A radar 137 mm wide, 91 high and 31 deep must tilt at least 4° each way on the end of a level arm, be clamped at any angle between, and have nothing in front of its face when level. The arm is 30 mm wide and 10 thick, with two M5 threads 16 mm apart in its end, at half its thickness; the radar's middle belongs 50 mm above the arm's underside, and each of its sides has an M6 thread at mid-depth there and an M5 thread 28 mm lower, while a 15 mm plug enters its back 16 mm below the middle. With its plug it weighs 0.35 kg, jolts reach 3 g outdoors, and ten are needed a year.

The threads are in the radar's sides, so a U of sheet round its back reaches them all. It is 3 mm 5052, laser cut and bent, 137 mm between its cheeks.

The pivots stand 28 mm ahead of the arm's end. That leaves 9.5 mm between the U's back and the radar for screw heads and tilt, and the cheeks end 3.5 mm behind the level face. The 6.1 mm pivot holes are reamed in line after bending, since bends wander.

Below each pivot an arc slot at 28 mm radius takes the M5 clamping screw. Its ends stop the tilt at 5° each way.

The plug passes a 24 mm hole in the back. It moves up to 2.5 mm up or down there as the radar tilts, and has 4.5 mm of room all round.

The model, in CadQuery:

```python
"""Radar yoke. Lies behind the radar's face. The origin is on the arm's end, level with its underside."""

import math
import cadquery as cq

CLEAR = {3: 3.4, 4: 4.5, 5: 5.5, 6: 6.6, 8: 9, 10: 11, 12: 13.5}  # ISO 273, medium
BEND_R = {1.5: 1.5, 2: 2, 3: 4, 4: 5, 6: 14}  # inside radius for each thickness
SENSOR_LOW = 538
SHELF_TOP = SENSOR_LOW - 8
SWING_T = 10
SWING_SCREW_Y = 8
RADAR_W = 137
RADAR_Z = 580
RADAR_SOCKET_Z = -16
YOKE_T, YOKE_REACH, YOKE_RIM, YOKE_HOLE = 3, 28, 12, 24
PITCH_RANGE, PITCH_SLOT_R, AIM_PIVOT = 5, 28, 6.1


def polar(r, angle):
    return r * math.cos(math.radians(angle)), r * math.sin(math.radians(angle))


def arc_slot(plane, radius, middle, swing, d):
    """A slot about the plane's origin, whose ends stop a screw of size d at the swing."""
    half = swing - math.degrees((CLEAR[d] - d) / 2 / radius)
    inner, outer = radius - CLEAR[d] / 2, radius + CLEAR[d] / 2
    start, end = middle - half, middle + half
    return (
        plane.moveTo(*polar(inner, start))
        .threePointArc(polar(inner, middle), polar(inner, end))
        .tangentArcPoint(polar(outer, end), relative=False)
        .threePointArc(polar(outer, middle), polar(outer, start))
        .tangentArcPoint(polar(inner, start), relative=False)
        .close()
    )


pivot, tip = RADAR_Z - SHELF_TOP, YOKE_REACH + YOKE_RIM
width, height = RADAR_W + 2 * YOKE_T, pivot + YOKE_RIM

inside = (
    cq.Workplane("XY", origin=(YOKE_T, 0, 0))
    .box(tip - YOKE_T, RADAR_W, height, centered=(False, True, False))
    .edges("|Z and <X")
    .fillet(BEND_R[YOKE_T])
)
yoke = (
    cq.Workplane("XY")
    .box(tip, width, height, centered=(False, True, False))
    .edges("|Z and <X")
    .fillet(BEND_R[YOKE_T] + YOKE_T)
    .cut(inside)
    .edges("|Y and >X")
    .fillet(8)
)

# pivot holes and pitch slots through both arms
side = cq.Workplane("XZ", origin=(YOKE_REACH, 0, pivot))
yoke = yoke.cut(side.circle(AIM_PIVOT / 2).extrude(width, both=True))
yoke = yoke.cut(arc_slot(side, PITCH_SLOT_R, 270, PITCH_RANGE, 5).extrude(width, both=True))

back = cq.Workplane("YZ")
yoke = yoke.cut(
    back.pushPoints([(-SWING_SCREW_Y, SWING_T / 2), (SWING_SCREW_Y, SWING_T / 2)])
    .circle(CLEAR[5] / 2)
    .extrude(YOKE_T)
)
yoke = yoke.cut(
    back.center(0, pivot + RADAR_SOCKET_Z).circle(YOKE_HOLE / 2).extrude(YOKE_T)
)  # for the radar's plug

result = yoke
```
